Design the button that starts a robot vacuum cleaner; a finger presses it anywhere on its face. It slides in a fixed ring with a bore of 21.7 mm, which reaches from 0.2 to 4.5 mm over the deck, and it must not come out upward. Below it, on the same axis, stands a switch: its plunger is 3.5 mm across, ends at -0.5 mm, and moves 1 mm at 1.6 N. The switch's body is 6 mm square and reaches up to -2.0, on a circuit board at -5.5; the hole in the deck around it is 28 mm wide. The face should lie almost flush with the ring's top. Dust and damp cloths reach it. Yearly need: 100,000.

A press at the edge must still work a switch in the middle, and this matters most. The button is a moulded polycarbonate cup, 21.5 mm across, with about 0.1 mm of play all round. Its skirt is guided over some 4 mm of the bore, which centres it but is too short for its width to keep it level. Pressed at one edge, it tips about the far side of its flange, which stays up against the ring. The plunger has made its 1 mm at a tilt of about 4°, with the pressed edge some 1.7 mm down and the skirt still free in the bore, so the switch works.

The face lies at 4.4 mm, 0.1 under the ring's top, with a 0.6 mm radius at its edge. The roof is 1.6 mm thick and the skirt 1.3, close enough to cool evenly. From the roof a stem, 3.2 mm across at its end, comes down to -0.5 and just meets the plunger, so no travel is lost.

At the foot a flange widens to 23.9 mm. Its upper face rests under the ring at 0.2 mm and keeps the button in. It is put in from below, and the flange has free room in the deck's hole for the 1 mm stroke. The hollow cup clears the switch's body.

CAD program (CadQuery, mm):

```python
"""Power button."""

import cadquery as cq

DECK_T = 3.5
HEIGHT = 76
DECK_Z = 68
GLASS_Z = DECK_Z + DECK_T
BUTTON_D = 21.5
TACT_H = 5
KEY_BOARD_Z = 64.4
BOARD_T = 1.6
TACT_Z = KEY_BOARD_Z + BOARD_T

r, top, foot = BUTTON_D / 2, HEIGHT - GLASS_Z - 0.1, TACT_Z + TACT_H - GLASS_Z
button = (
    cq.Workplane("XZ")
    .polyline([
        (0, foot),
        (1.6, foot),
        (1.7, top - 1.6),
        (r - 1.36, top - 1.6),
        (r - 1.3, -0.9),
        (r + 1.2, -0.9),
        (r + 1.2, 0.2),
        (r, 0.2),
        (r - 0.05, top),
        (0, top),
    ])
    .close()
    .revolve(360, (0, 0, 0), (0, 1, 0))
    .faces(">Z")
    .edges()
    .fillet(0.6)
)

result = button
```
